A pocket in the top of a motor's brake housing holds a small plug. A flat lid closes it, and this part seals the joint.

- Lid: 42 mm square with 3 mm corners, held by four M3 screws on a 32 mm square.
- Pocket: 31 mm square, on the same centre. Round bosses of 4.5 mm radius, one about each screw, fill its corners.
- Both faces are flat; the housing's is milled.
- The joint closes to 0.8 mm.
- IP67, with coolant and oil mist outside.
- The lid comes off for service.
- 12,000 a year.

Oil mist points to nitrile rubber, and a flat joint to sheet cut on a steel-rule die. Sheet of 1.0 mm closed to 0.8 is squeezed by 20%, which takes up small errors in the two faces.

The outline follows the lid. Along the sides the window follows the pocket and leaves a band 5.5 mm wide. In the corners it can't: a square corner would break into the screw holes. With a 10 mm corner radius, 3.1 mm of rubber remains between the window and each 3.4 mm hole, and nearly all of this lies on the bosses. The holes clear the M3 screws, which then keep the gasket in place.

The part in CadQuery (millimetres):

```python
"""Lid gasket."""

import cadquery as cq

CLEAR = {2: 2.4, 3: 3.4, 4: 4.5, 6: 6.6}
SHEET_RUBBER = 1.0
PLUG_POCKET = 31
LID = 42
LID_HOLES = 32


def square_of(side, x=0, y=0):
    return [(x + i * side / 2, y + j * side / 2) for i, j in ((1, 1), (-1, 1), (-1, -1), (1, -1))]


pocket = (
    cq.Workplane("XY")
    .rect(PLUG_POCKET, PLUG_POCKET)
    .extrude(SHEET_RUBBER)
    .edges("|Z")
    .fillet(10)
)

holes = (
    cq.Workplane("XY")
    .pushPoints(square_of(LID_HOLES))
    .circle(CLEAR[3] / 2)
    .extrude(SHEET_RUBBER)
)

result = (
    cq.Workplane("XY")
    .rect(LID, LID)
    .extrude(SHEET_RUBBER)
    .edges("|Z")
    .fillet(3)
    .cut(pocket)
    .cut(holes)
)
```
